The body of a floor robot's main brush.
- Datum: the roller's axis, x 0 at mid-length. The brush is 168 mm long.
- Drive, left: a square socket, 5.1 mm at its mouth and narrowing by 0.6 degrees a side, mouth at x -85.5, bottom at x -92. The socket's round nose is 10 mm across. Its bearing, 10 x 19 x 5, starts at x -86, flush with the gear case's wall; the inner ring, 12.9 mm across, turns with the socket.
- The owner frees the roller by sliding it 5.1 mm to the right.
- Idle end, right: a bearing 8 x 16 x 5 on a fixed spigot, flush with x 84.
- It carries two glued bristle strips, 2.4 mm wide, each in a V that swings 6 mm to either side, and two rubber blades moulded on between them. Both reach radius 19 and need at least 7 mm of free length.
- 1,200 rpm; 0.04 N m running, 0.15 N m when jammed.
- Long hair must not reach the drive bearing.
- 200,000 a year.

A tube of 21 mm outside leaves the bristles and blades 8.5 mm free. ABS is stiff enough, cheap, and takes glue and moulded-on rubber.

A solid bar this thick would sink and cool slowly, so a long slide cores it from the idle end. The bore tapers toward the drive end, where a 2 mm wall closes it. Its mouth is the press seat for the 16 mm bearing.

The drive is a 5 mm square, 6.5 mm long, moulded on. It engages the socket over 5 mm, so a slide of 5.1 frees it. At 0.15 N m its faces see about 4 MPa.

Round the square stands a thin collar, 1.4 mm proud. It ends 0.6 mm from the bearing's inner ring, which keeps the bearing in its seat. By itself it does not keep hair out: at 12.6 mm across it covers only that ring, and hair that slips into the 2 mm gap between the core's end and the gear case would wind up against the rest of the bearing's face.

So a washer of soft felt, 13 x 19 x 2.5 mm, is glued to the core's end round the collar. It covers the bearing to its edge, and the gap squeezes it by 0.5 mm, or by 0.35 when the roller sits 0.15 mm to the right, as far as the roller guard lets it. It can't be as wide as the core, because the guard's rim crosses the gap 10 mm below the axis. If the felt presses with 0.02 MPa, that is 3 N on its 151 mm2; at a friction of 0.3 and a mean radius of 8 mm it drags with about 0.007 N m, under a fifth of the running torque.

The two V grooves are 2.5 mm wide and 1.1 deep. They face opposite ways, so each mould half forms one without a slide.

The part in OpenSCAD (millimetres):

```openscad
// Roller core.

$fn = 96;

DRAFT = 0.6;
GRIP = 0.06;
ROLLER_L = 168;
CORE_R = 10.5;
CHEVRON = 6;
DRIVE_SQUARE = 5;
DRIVE_L = 6.5;
DRIVE_CHAMFER = 0.4;

half = ROLLER_L / 2;
eps = 0.01;

// Distance from the axis to a corner of the drive square, at a height above its root.
function drive_corner(h) = sqrt(2) * (DRIVE_SQUARE / 2 - h * tan(DRAFT));

// Turns an upright part to lie along the roller's axis.
module along_roller() {
    rotate([90, 0, 90]) children();
}

// A V along the roller, seen from outside.
module chevron(thickness, margin = 4) {
    x = half - margin;
    t = thickness / 2;
    polygon([
        [-x, CHEVRON + t], [0, -CHEVRON + t], [x, CHEVRON + t],
        [x, CHEVRON - t], [0, -CHEVRON - t], [-x, CHEVRON - t]
    ]);
}

// A ring about the roller's axis.
module barrel(r0, r1, x0, x1) {
    along_roller() translate([0, 0, x0]) difference() {
        cylinder(r = r1, h = x1 - x0);
        if (r0 > 0)
            translate([0, 0, -eps]) cylinder(r = r0, h = x1 - x0 + 2 * eps);
    }
}

module grooves() {
    difference() {
        for (a = [0, 180])
            rotate([a + 90, 0, 0])
                translate([0, 0, 1]) linear_extrude(11) chevron(2.5);
        barrel(0, CORE_R - 1.1, -half, half);
    }
}

module drive() {
    end = -half - DRIVE_L;
    along_roller() rotate_extrude($fn = 4) polygon([
        [0, end],
        [drive_corner(DRIVE_L) - sqrt(2) * DRIVE_CHAMFER, end],
        [drive_corner(DRIVE_L - DRIVE_CHAMFER), end + DRIVE_CHAMFER],
        [drive_corner(0), -half],
        [drive_corner(0), 1 - half],
        [0, 1 - half]
    ]);
}

module bore() {
    along_roller() rotate_extrude() polygon([
        [0, half + eps], [8.4, half + eps], [8.4, half],
        [8 - GRIP / 3, half - 0.4], [8 - GRIP / 3, half - 5],
        [7.5, half - 5], [7.5, half - 5.1],
        [6.05, 2 - half], [0, 2 - half]
    ]);
}

module roller_core() {
    difference() {
        union() {
            barrel(0, CORE_R, -half, half);
            // the drive square has the draft of its socket, and bears in it over 5
            drive();
            // a collar keeps the drive bearing in its seat; a felt washer glued round it keeps hair out
            barrel(5.1, 6.3, -half - 1.4, 1 - half);
        }
        grooves();
        // bore, with the seat of the 688 bearing
        bore();
    }
}

roller_core();
```
